- Closes the hatch above a mobile robot's fuses and plugs, and carries the socket that feeds the module above.
- The hatch's walls measure 206 x 216 mm outside, with 11.5 mm corner radii. Their middle is the datum.
- A rim inside the walls has M3 threads at x ±94, y ±99, level with the walls' top edge.
- Socket: centred at x 34, y 0. Its body is 38 mm square and reaches 25 mm below its flange; the flange, 56 mm square, lies on top. Two M3 screws from below, at 23, 23 and -23, -23 mm from its middle.
- Technicians open it for every fuse; it is wiped with peroxide whenever the module is off.
- Nothing but the socket may stand above the lid's surface.
- 100 a year.

Nothing may stand proud, so the four cover screws are countersunk. That decides the thickness: an M3 head is 1.86 mm deep and would break through 1.5 mm sheet. In 3.04 mm it leaves about 1.2 mm of metal underneath.

The lid is a flat laser-cut blank of 316, countersunk afterwards. It needs no folded edge, because walls and rim support it all round. Its outline repeats the walls' 206 x 216 mm and their corner radius, so the joint can be wiped without a ledge.

The socket drops into a 39 mm square opening, 0.5 mm clear on each side, with 3.6 mm holes for its two screws. Its 56 mm flange covers the opening by 8.5 mm all round.

The part in build123d (millimetres):

```python
"""Tower lid."""

from build123d import *

SKIN = 1.52
PLATE = 3.04
CLEAR = {2: 2.4, 2.5: 2.9, 3: 3.4, 4: 4.5, 5: 5.5, 6: 6.6, 8: 9, 10: 10.5}
TOWER_X = -25
TOWER_L = 206
TOWER_W = 216
TOWER_R = 10
TOWER_SCREWS = (188, 198)
CONNECTOR_X = 9
CONNECTOR_BODY = 38
CONNECTOR_SCREW = 23
DOWN = (Align.CENTER, Align.CENTER, Align.MAX)
CUT = Mode.SUBTRACT
SIDES = (1, -1)


def corners(dx, dy, z=0):
    return [(i * dx / 2, j * dy / 2, z) for i in SIDES for j in SIDES]


def hole(d, depth):
    Cylinder(d / 2, depth, align=DOWN, mode=CUT)


def countersunk(d, depth):
    hole(CLEAR[d], depth)
    Cone(d / 2, 1.12 * d, 0.62 * d, align=DOWN, mode=CUT)


with BuildPart() as part:
    with BuildSketch():
        RectangleRounded(TOWER_L, TOWER_W, TOWER_R + SKIN)
        with Locations((CONNECTOR_X - TOWER_X, 0)):
            RectangleRounded(CONNECTOR_BODY + 1, CONNECTOR_BODY + 1, 6, mode=CUT)
            with Locations(*[(k * CONNECTOR_SCREW, k * CONNECTOR_SCREW) for k in SIDES]):
                Circle(1.8, mode=CUT)
    extrude(amount=PLATE)
    with Locations(*corners(*TOWER_SCREWS, PLATE)):
        countersunk(3, PLATE)

result = part.part
```
